- Carries the two-pole mains switch of a 230 V, 1,450 W toaster. One per toaster, 300,000 a year.
- Datum: x outward from the line of its two screws, y from the middle between them, z up from its underside.
- It sits on two plastic bosses at y = ±18 for 2.9 mm screws, and on a 1.5 mm rib along y = 0, from x = -13 to 21.
- Each pole, at y = ±7, has two bronze leaves, 6 mm wide and 0.3 mm thick. The moving one rises at x = -2 with its foot toward -x; the fixed one rises at x = 0.7 with its foot toward +x. Feet are 11 mm long, with a 2 mm rivet 5.5 mm from the upright.
- The contacts meet at z = 28. The fixed leaf should give as little as possible; its foot may stand at any height.
- Cams push the moving leaves outward with about 2.5 N each at z = 32.
- Warm, with live metal on every seat.

Live leaves sit directly on this piece, so it must insulate, resist flame and stay stiff when warm. Glass-filled PBT of grade V0 does that, and a simple two-plate mould makes it.

The base is a 2 mm plate. The moving leaves stand on it and get their full height to flex. Under the fixed leaves I raise a step of 12 mm, so they are 14 mm high to the contact, not 26. As stiffness goes with the cube of the length, they are about 6.4 times stiffer.

A solid step would sink and warp, so it is cored from below to walls of about 1.6 mm. Low ribs 6.2 mm apart keep each 6 mm leaf square, because one rivet alone would let it turn. The leaves of the two poles stay 8 mm apart.

The plate reaches 12.7 mm beyond the screws on the side the cams push toward, where the rib under it takes the thrust.

CAD program (FreeCAD, mm):

```python
"""Switch block. The fixed leaves stand on a hollow step, which keeps them short and stiff.

x is the toaster's own: the line of the two screws lies at x = 107, not 0. y and z of the solid follow the brief's datum.
"""

import math

import FreeCAD as App
import Part
from FreeCAD import Vector

BOTH = (1, -1)
WALL, DRAFT = 2, 1  # mouldings
CLEAR = 3.2
SWITCH_Y, POLE_PITCH, BLOCK_Z, BLOCK_PITCH, BLOCK_SCREW_X, BLOCK_STEP = 33, 14, 21, 36, 107, 12
LEAF_Z = BLOCK_Z + WALL
LEAF_X = 105
LEAF_T = 0.3
LEAF_W = 6
LEAF_FOOT = 11
LEAF_RIVET = 5.5
SMALL_RIVET_HOLE = 2.1
FIXED_X = LEAF_X + LEAF_T + 2.4
FIXED_Z = LEAF_Z + BLOCK_STEP
LEAF_SEATS = [(LEAF_X, LEAF_Z, -1), (FIXED_X, FIXED_Z, 1)]  # where each kind of leaf stands, and the side of its foot
BLOCK_SCREWS = [(BLOCK_SCREW_X, SWITCH_Y + s * BLOCK_PITCH / 2) for s in BOTH]

back, front, width = LEAF_X - LEAF_FOOT - 1, FIXED_X + LEAF_FOOT + 1, POLE_PITCH + LEAF_W + 5
step = LEAF_FOOT + 1.5


def rectangle(centre, dx, dy, radius=0):
    """Closed wire of a level rectangle, its corners rounded if a radius is given."""
    corners = [
        centre + Vector(sx * (dx / 2 - radius), sy * (dy / 2 - radius), 0)
        for sx, sy in ((1, 1), (-1, 1), (-1, -1), (1, -1))
    ]
    if radius == 0:
        return Part.makePolygon(corners + corners[:1])
    arcs = [
        Part.makeCircle(radius, corner, Vector(0, 0, 1), 90 * i, 90 * (i + 1))
        for i, corner in enumerate(corners)
    ]
    edges = []
    for arc, following in zip(arcs, arcs[1:] + arcs[:1]):
        edges += [arc, Part.makeLine(arc.Vertexes[-1].Point, following.Vertexes[0].Point)]
    return Part.Wire(edges)


def drafted_prism(centre, dx, dy, height, radius=0):
    """Upright prism on a rectangle, narrowing upwards by DRAFT on every side."""
    inward = height * math.tan(math.radians(DRAFT))
    bottom = rectangle(centre, dx, dy, radius)
    top = rectangle(
        centre + Vector(0, 0, height),
        dx - 2 * inward,
        dy - 2 * inward,
        radius - inward if radius else 0,
    )
    return Part.makeLoft([bottom, top], True, True)


def step_prism(z, inset):
    return drafted_prism(
        Vector(front - step / 2, 0, z), step - 2 * inset, width - 2 * inset, BLOCK_STEP, 1
    )


plate = Part.Face(rectangle(Vector((back + front) / 2, 0, 0), front - back, width, 1))
block = plate.extrude(Vector(0, 0, WALL))
ears = Part.makeBox(8, BLOCK_PITCH, WALL, Vector(BLOCK_SCREW_X - 4, -BLOCK_PITCH / 2, 0)).multiFuse(
    [Part.makeCylinder(4, WALL, Vector(BLOCK_SCREW_X, s * BLOCK_PITCH / 2, 0)) for s in BOTH]
).removeSplitter()
block = block.fuse(ears).removeSplitter()
block = block.fuse(step_prism(WALL, 0)).cut(step_prism(0, 1.6))

for x, z, side in LEAF_SEATS:
    seat = Vector(x + side * LEAF_RIVET, 0, z - BLOCK_Z)
    ribs = [  # ribs keep the leaves apart and square
        drafted_prism(
            seat + Vector(0, s * POLE_PITCH / 2 + k * (LEAF_W / 2 + 0.7), 0), LEAF_FOOT - 1, 1.2, 2.5
        )
        for s in BOTH
        for k in BOTH
    ]
    block = block.multiFuse(ribs)
    for s in BOTH:
        rivet = Part.makeCylinder(SMALL_RIVET_HOLE / 2, WALL, seat + Vector(0, s * POLE_PITCH / 2, -WALL))
        block = block.cut(rivet)

for x, y in BLOCK_SCREWS:
    block = block.cut(Part.makeCylinder(CLEAR / 2, WALL, Vector(x, y - SWITCH_Y, 0)))

result = block.removeSplitter()
Part.show(result)
```
